- Keeps hose water out of a mower's camera housing, between the cast housing and its flat sheet back.
- Datum: on the housing's rear face, midway across and 27 mm above its lower edge; u across, v up.
- Housing outline: corners (±38, -27), (±48, 8), (±48, 29) mm; wall 2.5 mm.
- The back has the same outline, but for two bend notches in its top edge, from u = ±30 to ±33 mm and 1.5 mm deep.
- Four screw pads, 5.2 mm across, at (±34, -22.3) and (±43.3, 24.3). They meet the back and hold the gap at 1.3 mm.
- A circuit board, 52 x 39 mm, stands on the back, centred on the datum, and must pass through the seal.
- The cast face and the sheet aren't machined, so the seal must follow some tenths of unevenness with little force.
- Outdoors, up to the heat of a dark housing in the sun.
- 30,000 a year; opened only for repair.

The gap is fixed at 1.3 mm by metal pads, so the seal only has to fill it. A soft closed-cell EPDM sponge does this with little force, follows the rough faces and takes up no water. Solid rubber would push the thin back out between its four screws.

It is cut from 2 mm sheet with one steel-rule die. In the gap it is squeezed by 0.7 mm, about a third, which leaves enough in hand for an uneven face.

The outline follows the housing with 0.5 mm to spare, so the wall's whole 2.5 mm is covered even if the seal is laid a little off. At the back's two notches, though, only 1 mm of that wall squeezes the sponge, too little to trust against a hose. Before the housing is cast, its wall must be made 1.5 mm thicker inward there, from u = ±28 to ±35 mm; the seal already reaches that far. The window is 56 x 43 mm, which lets the board through with 2 mm on every side and leaves the frame wide enough to handle. Four holes of 5.2 mm fit round the pads and hold the seal in place during assembly. Outside each hole 2.6 mm of sponge remains.

The part in FreeCAD (millimetres):

```python
"""Camera seal."""

import FreeCAD as App
import Part
from FreeCAD import Vector

CAMERA_BASE = [(38, -27, 5), (48, 8, 5), (48, 29, 4)]
CAMERA_SCREWS = [(x * side, y) for x, y in ((34, -22.3), (43.3, 24.3)) for side in (1, -1)]
CAMERA_SEAL_T = 2
CAMERA_SEAL_WINDOW = (56, 43, 3)
CAMERA_PAD = 5.2


def both_sides(half):
    """Half an outline (x > 0), then its mirror image on the way back."""
    return [*half, *((-p[0], *p[1:]) for p in half[::-1])]


def outline(corners, by=0.0):
    """A convex face with corners (x, y, radius), anticlockwise, moved outward."""
    points = [Vector(x, y, 0) for x, y, r in corners]
    normals = []
    for a, b in zip(points, points[1:] + points[:1]):
        way = (b - a).normalize()
        normals.append(Vector(way.y, -way.x, 0))

    arcs = []
    for p, corner, n1, n2 in zip(points, corners, normals[-1:] + normals[:-1], normals):
        r = corner[2]
        centre = p - (n1 + n2) * (r / (1 + n1.dot(n2)))
        middle = (n1 + n2).normalize()
        arcs.append([centre + n * (r + by) for n in (n1, middle, n2)])

    edges = []
    for arc, following in zip(arcs, arcs[1:] + arcs[:1]):
        edges.append(Part.Arc(*arc).toShape())
        edges.append(Part.LineSegment(arc[2], following[0]).toShape())
    return Part.Face(Part.Wire(edges))


up = Vector(0, 0, CAMERA_SEAL_T)
seal = outline(both_sides(CAMERA_BASE), 0.5).extrude(up)

width, height, radius = CAMERA_SEAL_WINDOW
window = outline(both_sides([(width / 2, -height / 2, radius), (width / 2, height / 2, radius)]))
seal = seal.cut(window.extrude(up))

for x, y in CAMERA_SCREWS:
    seal = seal.cut(Part.makeCylinder(CAMERA_PAD / 2, CAMERA_SEAL_T, Vector(x, y, 0)))

result = seal
Part.show(result)
```
